- Shuts the rear of a prosthetic finger's worm chamber, carries the worm's rear journal and sets its end play to 0.02 mm.
- Datum: the rear face of the aluminium carrier, on the worm's axis, depths forward.
- Carrier: M10 × 0.5 thread to a depth of 2.95 mm, then a 9.4 mm bore to 5 mm.
- Worm wheel: 4 mm wide and 7.25 mm in radius, on a cross axis 9 mm deep and 10 mm below the worm's. It turns in a 4.1 mm slot that opens the carrier's bore from below, from 1.9 mm deep forward.
- Worm: journal 3.97 mm in diameter from 1.8 to 4.8 mm deep, where a shoulder 6.8 mm across begins.
- Nothing may stand out behind the datum, since the carrier's tail swings past other parts.
- Loads: 380 N rearward from the shoulder and 180 N sideways, both rare; under 300 rpm, in short strokes.
- The chamber is packed with grease and must keep splashes out.
- 360 a year.

Bearing, plug and adjuster fit into one turned piece. Phosphor bronze runs well on a hardened journal, so no separate bush is needed.

The thread only holds and adjusts. A pilot of 9.37 mm ahead of it centres the cap in the 9.4 mm bore, because a fine thread alone would leave the worm's axis to chance. Pilot, thread and bore are turned in one chucking.

The 4 mm bore carries about 3 mm of journal: 180 N over 12 mm² is 15 MPa. It is blind, with a 1 mm floor, so water has no way in along the journal. A 0.4 mm sump at its end gives the reamer its run-out and holds grease.

A 5.5 mm nose reaches to 4.78 mm and stops the worm's shoulder: 380 N on its 11 mm² ring is 34 MPa. Two 1.2 mm holes in the rear face take a pin spanner. Thread locker keeps the setting.

The rear face lies 0.2 mm inside the datum, which makes the cap 4.58 mm long. The end play sets the cap's depth, and carrier, worm, its thrust bearing and the cap, at ±0.05 mm each, can leave a flush face 0.2 mm out behind the datum, where nothing may stand out. This one is flush at worst. Thread and pilot end 2.2 and 4 mm deep, since a deeper pilot would come too near the worm wheel.

CAD program (build123d, mm):

```python
"""End cap. The worm's rear bearing, blind, so that it shuts the chamber and the worm's bore; it is screwed in until the worm has 0.02 of end play, and locked."""

import math
from build123d import *

PLAY = 0.03
WORM_BUSH = (5.5, 4, 2)
WORM_THREAD = (-4.2, 4.7)
JOURNAL_D = WORM_BUSH[1]
CARRIER_TAIL = -9
PILOT_BORE = 9.4
CAP_THREAD = 10
CAP_STEPS = (2.2, 4)
CAP_NOSE = 5.5
CAP_REAR = 0.2                           # z = 0 is the carrier's rear face: four lengths at ±0.05 can push the cap so far out
CAP_HOLES = (1.2, 3.4, CAP_REAR + 1.2)
CAP_LENGTH = WORM_THREAD[0] - CARRIER_TAIL - 0.02   # from the carrier's rear face to the nose's end
CAP_FLOOR = CAP_REAR + 1
CAP_SUMP = 0.4


def rod(d, z0, z1, at=Location()):
    return Solid.make_cylinder(d / 2, z1 - z0, Plane(at * Pos(0, 0, z0)))


def outline(points, radius=0, grow=0):
    """A face in XY through points, its corners rounded as far as their sides allow."""
    if not radius:
        return Face(Wire.make_polygon(points))
    corners, edges, ends = [Vector(*p) for p in points], [], []
    turn = math.copysign(1, sum(a.cross(b).Z for a, b in zip(corners, corners[1:] + corners[:1])))
    sides = [(b - a).normalized() for a, b in zip(corners, corners[1:] + corners[:1])]
    outward = [Vector(s.Y, -s.X) * turn for s in sides]
    corners = [p + (m + n) * (grow / (1 + m.dot(n))) for p, m, n in zip(corners, outward[-1:] + outward, outward)]
    for a, p, b in zip(corners[-1:] + corners, corners, corners[1:] + corners[:1]):
        u, v = (a - p).normalized(), (b - p).normalized()
        back = min(radius / math.tan(math.radians(u.get_angle(v)) / 2), 0.47 * (a - p).length, 0.47 * (b - p).length)
        edges.append(Edge.make_tangent_arc(p + u * back, -u, p + v * back))
        ends.append((p + u * back, p + v * back))
    lines = [Edge.make_line(a[1], b[0]) for a, b in zip(ends, ends[1:] + ends[:1])]
    return Face(Wire([e for pair in zip(edges, lines) for e in pair]))


def cut(*shapes):
    add(list(shapes), mode=Mode.SUBTRACT)


def turned(profile):
    """A piece turned about Z from its half section (radius, z)."""
    with BuildPart() as part:
        with BuildSketch(Plane.XZ):
            add(outline(profile))
        revolve(axis=Axis.Z)
    return part.part


def end_cap_profile():
    (thread_end, pilot_end), r, pilot, bore = CAP_STEPS, CAP_THREAD / 2, (PILOT_BORE - PLAY) / 2, JOURNAL_D / 2
    return [(0, CAP_REAR), (r - 0.35, CAP_REAR), (r, CAP_REAR + 0.35), (r, thread_end - r + pilot), (pilot, thread_end), (pilot, pilot_end - 0.15), (pilot - 0.15, pilot_end), (CAP_NOSE / 2, pilot_end), (CAP_NOSE / 2, CAP_LENGTH),
            (bore, CAP_LENGTH), (bore, CAP_FLOOR + CAP_SUMP), (bore - 0.1, CAP_FLOOR + CAP_SUMP), (bore - 0.1, CAP_FLOOR), (0, CAP_FLOOR)]


with BuildPart() as part:
    add(turned(end_cap_profile()))
    d, radius, depth = CAP_HOLES
    cut(*[rod(d, -2, depth, Pos(0, side * radius)) for side in (-1, 1)])

result = part.part
```
